A sensor mast is welded to a tube portal that stands on a vehicle's chassis, but its flange also has to be screwed down on the cabinet's roof. Once the portal's feet are tight, a gap remains under the flange, and this part fills it.
- The gap is nominally 6 mm and may be anything from 1 to 12. It is measured on each vehicle.
- Flange: 190 x 170 mm, with a 70 mm cable opening in its middle and four 22 mm holes.
- Below the roof are four M12 threads, at ±72 mm across and ±60 mm along from that middle.
- The part goes in from the front with the mast in place, before screws and cables.
- The screws must not bend the flange or the 3 mm roof.
- One per vehicle, 20 a year, each made to measure.

If the screws pulled the flange down over an open gap, they would bend the roof or strain the portal. So the gap is measured and a plate is laser-cut to fill it, a single one of 6 mm in the nominal case. Plate is stocked only in steps, such as 6, 8 and 10 mm. For a gap in between, the next thinner plate is taken, and thin sheets cut to the same outline make up the rest: 6 + 1 + 0.3 mm for a gap of 7.3. Loose washers would do for height, but they would load the roof at four spots and could fall out while the screws go in.

The shim has the flange's full outline, 190 x 170 mm with 10 mm corners, so the mast bears on its whole base. A 70 mm hole keeps the cable way open.

Its screw holes are 13.5 mm, normal clearance for M12, though the flange's are 22. The flange needs that play because the portal decides where it lands. The shim doesn't, since it can be pushed about until its holes meet the threads. Plain mild steel is enough for a part that is only squeezed.

The model, in CadQuery:

```python
"""Mast shim."""

import cadquery as cq

CLEAR = {3: 3.4, 4: 4.5, 5: 5.5, 6: 6.6, 8: 9, 10: 11, 12: 13.5, 14: 15.5, 16: 17.5, 20: 22}  # ISO 273 medium
DUCT_HOLE = 70
MAST_FLANGE = 190, 170, 12
MAST_SCREWS = [(u * 72, v * 60) for u in (1, -1) for v in (1, -1)]
MAST_SHIM = 6  # with the portal's feet screwed down, the gap over the roof is measured and a shim of 1 to 12 is cut to fill it


def make_mast_plate(t, hole):
    return (
        cq.Workplane("XY")
        .rect(*MAST_FLANGE[:2])
        .extrude(t)
        .edges("|Z")
        .fillet(10)
        .cut(cq.Workplane("XY").circle(DUCT_HOLE / 2).extrude(t))
        .cut(cq.Workplane("XY").pushPoints(MAST_SCREWS).circle(hole / 2).extrude(t))
    )


result = make_mast_plate(MAST_SHIM, CLEAR[12])
```
